When power fails, a gas spring drives the lift of a rotary evaporator to its top. This part ends that travel and holds the sensor that finds the top position.

Datum: midway between the two rail bars, z 0 at their upper ends. The bars are 10 mm across, at (0, ±24), with M4 threads in their ends.

The carriage rises from below on guide blocks that cover x −6.75 to 15.25, y ±14 to ±34. They must land on two rubber buffers, 8 mm across and 3 mm high. The sensor is threaded M8 × 1 and looks down on the carriage plate's upper edge, at x 15.25 to 19.25, y 12, from 1.5 mm away.

Allow for the spring's full 130 N upwards, at 50 mm/s. The tower leaves room from x −10 to 32 and y ±39. Make 800 a year.

A flat plate across the two bar ends can do both jobs, so the stop is laser cut from 4 mm S235 and zinc plated, with no bends.

It measures 36 × 62 mm. Two 4.5 mm holes at (0, ±24) take screws into the bars. The buffers sit under it at x 10, where they clear the bars and meet solid block.

The spring's push therefore acts 10 mm in front of the screws. Across the screw holes 53 mm of width remains, so the stress is 130 × 10 / (53 × 4² / 6) = 9 MPa, far below the steel's yield.

The sensor's hole is tapped M8 × 1 at (17.25, 12), over the middle of the carriage plate's edge. The plate's thickness gives four turns of thread, so the sensor can be screwed to its 1.5 mm gap and locked with a nut.

CAD program (CadQuery, mm):

```python
"""Lift stop."""

import cadquery as cq

BAR_Y = 24
PLATE_X = 15.25
PLATE_T = 4
HOME_AT = (PLATE_X + PLATE_T / 2, 12)
WINCH_T = 4

result = (
    cq.Workplane("XY")
    .center(9, 0)
    .rect(36, 2 * (BAR_Y + 7))
    .extrude(WINCH_T)
    .edges("|Z")
    .fillet(3)
    .faces(">Z")
    .workplane(origin=(0, 0, WINCH_T))
    .pushPoints([(0, -BAR_Y), (0, BAR_Y)])
    .hole(4.5)
    .faces(">Z")
    .workplane(origin=(0, 0, WINCH_T))
    .pushPoints([HOME_AT])
    .hole(8)
)
```
